In a vane motor, a fixed wedge divides the round chamber so that air can push the vane away from it. This part is the stiff core of that wedge. A soft seal will surround its edges and needs at least 1.5 mm of height toward every wall.

Datum: the chamber's axis at mid-length, y toward the wedge. The chamber is 58 mm in diameter and 25 mm long, and a hub of 26.4 mm diameter turns inside it. Two steel pins of 3 mm, 30 mm long, lie parallel to the axis at y = 18.5 and 23.5. They reach into both end walls and must sit tight in the core. The vane, about 8 mm thick at its root, comes within 45 degrees of the wedge's centre plane on either side. Air at 8 bar pushes 316 N sideways, from alternate sides. Quantity: 1,200 a year.

With 316 N shared by two pins, each presses on 3 x 21 mm of the core at only 2.5 MPa. Glass-filled PA6 takes that easily, and it can be moulded to shape and then overmoulded.

The core reaches from 15 to 26.8 mm from the axis and is 21 mm long. That leaves the seal 1.8 mm at the hub, 1.8 to 2.2 mm at the outer wall and 2 mm at each end. The sides widen outward from 6.6 to 9.2 mm, which leaves about 2 mm of plastic beside the inner pin and still keeps clear of the vane.

All four sides have 0.6 degrees of draft from mid-length, so the two mould halves part there. The pin holes are reamed to 2.97 mm for a press fit, since moulded holes would vary too much.

The model, in build123d:

```python
"""Wedge core."""

from build123d import *

DRAFT = 0.6
DOWEL_D = 3
GRIP = 0.03
PIN_TIGHT = DOWEL_D - GRIP
CHAMBER_L = 25
SEAL_HIGH = 2
BLADE_R = 26.8
WEDGE_IN, WEDGE_NARROW, WEDGE_BROAD = 15, 3.3, 4.6
WEDGE_PINS = [(0, 18.5), (0, 23.5)]


def both_sides(points):
    return points + [(-u, v) for u, v in reversed(points)]


BLADE_L = CHAMBER_L - 2 * SEAL_HIGH


def wedge_outline():
    with BuildSketch() as outline:
        Polygon(*both_sides([(WEDGE_NARROW, WEDGE_IN), (WEDGE_BROAD, BLADE_R)]), align=None)
    return outline.sketch


with BuildPart() as core:
    extrude(wedge_outline(), amount=BLADE_L / 2, both=True, taper=DRAFT)
    with Locations(*WEDGE_PINS):
        Hole(PIN_TIGHT / 2)

result = core.part
```
